Where an arm tube meets the foot of a robot's shoulder joint, a square flange and four screw heads lie open. This cover hides them, so that a diver's hose can't catch on them. All heights are from the foot's face.

- It sits on the joint's printed sleeve: a face 82 mm wide and 75 mm long, level with the foot
- The sleeve has two 2.3 mm pilot holes, 10 mm deep, for tapping screws, 36.6 mm each side of the middle and 30.5 mm toward one end
- Flange: 64 mm square, 6 mm high
- Tube: 58 mm across, fitted after the cover
- The tube's own screw heads begin at 23 mm and must stay within reach
- Flooded, down to 50 m
- 40 a year

The cover matches the sleeve's face, 82 × 75 mm, and is 16 mm high, so it ends 7 mm short of the tube's screw heads. It is powder-printed in PA12 and painted; 40 a year would not pay for a mould.

Underneath, a channel 64.6 mm wide and 6.3 mm deep clears the flange by 0.3 mm. It runs out at both ends, so water drains. The tube passes through a 58.6 mm bore.

Both screws are near one end, where the sleeve has its holes. The bore round the tube steadies the rest. Each screw head lies at the foot of a 6 mm well, 11 mm deep, with 5 mm of nylon under it, so a 13 mm screw still bites 8 mm into the sleeve. The two 75 mm outer edges are rounded by 2 mm.

The part in build123d (millimetres):

```python
"""Shoulder plate. Height runs along x from the joint's axis, so the foot's face is at x = 46; y is across the plate, z along it."""

import math
from typing import NamedTuple
from build123d import *

PRINT_GAP = 0.3
CLEARANCE = {2.5: 2.9, 3: 3.4, 4: 4.5, 5: 5.5, 6: 6.6, 8: 9}
CAP_HEAD = {2.5: 4.5, 3: 5.5, 4: 7, 5: 8.5, 6: 10, 8: 13}
DRILL_POINT = 140
REAM_STOCK = 0.2
FOOT_X = 46
FOOT_W = 64
PORT_Z = -26.5
SOCKET_T = 6
COLLAR_D = 74
COLLAR_END = 106
SLEEVE_W = 82
Z_SLEEVE = (-37.5, 37.5)
CAP_SCREWS_AT = [(-36.6, 30.5), (36.6, 30.5)]
CLIP_Y = 39
CLIP_Z = (PORT_Z, -18.5)
CLIP_D = 6.4
LINK_D = 58
LINK_PLATE_X = 62


class Holes(NamedTuple):
    """Like holes. Each mouth is a point on the surface; out is the way out of the material."""

    mouths: list
    out: tuple
    d: float
    depth: float
    through: bool = False
    pitch: float = 0
    sink: float = 0
    seat: tuple = ()
    reamed: bool = False

    @property
    def drill_d(self):
        return round((self.d - self.pitch - REAM_STOCK * self.reamed) * 20) / 20

    @property
    def drill_depth(self):
        return self.depth + (0 if self.through else 1.6 * self.pitch + 0.6 * self.reamed)


def on(axis, level, points):
    """Points of a face square to that axis."""
    return [{"x": (level, a, b), "y": (a, level, b), "z": (a, b, level)}[axis] for a, b in points]


PX = (1, 0, 0)


def seated(mouths, out, m, depth, grip):
    return Holes(mouths, out, CLEARANCE[m], depth, True, seat=(CAP_HEAD[m] + 0.5, depth - grip))


def turned(profile):
    """The half section of a turned piece from (diameter, z) or (diameter, z, chamfer) corners, as (radius, z)."""
    points, out = [Vector(p[0] / 2, p[1]) for p in profile], []
    for k, corner in enumerate(profile):
        ends = (points[k - 1], points[(k + 1) % len(points)]) if len(corner) > 2 else ()
        out += [points[k] + (e - points[k]).normalized() * corner[2] for e in ends] or [points[k]]
    return [(round(p.X, 4), round(p.Y, 4)) for p in out]


def spun(profile):
    """That half section, revolved about z."""
    return Solid.revolve(Face(Wire.make_polygon([(r, 0, z) for r, z in turned(profile)])), 360, Axis.Z)


def along_x(d, x0, x1):
    return Solid.make_cylinder(d / 2, x1 - x0, Plane((x0, 0, 0), z_dir=PX))


def block(x, y, z):
    """A box between two values on each axis."""
    x, y, z = sorted(x), sorted(y), sorted(z)
    return Solid.make_box(x[1] - x[0], y[1] - y[0], z[1] - z[0], Plane((x[0], y[0], z[0])))


def span(width):
    return -width / 2, width / 2


def drill(*sets):
    """Takes holes out of the piece that is being built; blind ones end in the drill's point."""
    for h in sets:
        wall = [(h.sink + 1, 0.5), (h.d, (h.d - h.sink) / 2)] if h.sink else [(h.seat[0], 0.5), (h.seat[0], -h.seat[1]), (h.d, -h.seat[1])] if h.seat else [(h.d, 0.5)]
        point = h.drill_d / 2 / math.tan(math.radians(DRILL_POINT / 2))
        core = [(h.drill_d, -h.depth), (h.drill_d, -h.drill_depth)] if h.pitch or h.reamed else []
        floor = [(0, -h.depth)] if h.through else core + [(0, -h.drill_depth - point)]
        tool = spun([(0, 0.5), *wall, (h.d, -h.depth), *floor])
        add([tool.moved(Plane(m, z_dir=h.out).location) for m in h.mouths], mode=Mode.SUBTRACT)


FOOT_END = FOOT_X + SOCKET_T
top = LINK_PLATE_X
collar = 0
bore = LINK_D

with BuildPart() as piece:
    add(block((FOOT_X, top), span(SLEEVE_W), Z_SLEEVE))
    fillet(piece.edges().filter_by(Axis.Z).group_by(Axis.X)[-1], 2)
    if collar:
        add(along_x(COLLAR_D, top, collar))
        fillet(piece.edges().group_by(Axis.X)[-1], 2)
        add([along_x(CLIP_D, FOOT_X, top).moved(Pos(0, way * CLIP_Y, z)) for way in (1, -1) for z in CLIP_Z], mode=Mode.SUBTRACT)
    add([block((FOOT_X, FOOT_END + PRINT_GAP), span(FOOT_W + 2 * PRINT_GAP), Z_SLEEVE), along_x(bore + 2 * PRINT_GAP, FOOT_X, COLLAR_END)], mode=Mode.SUBTRACT)
    drill(seated(on("x", top, CAP_SCREWS_AT), PX, 3, top - FOOT_X, 5))

result = piece.part
```
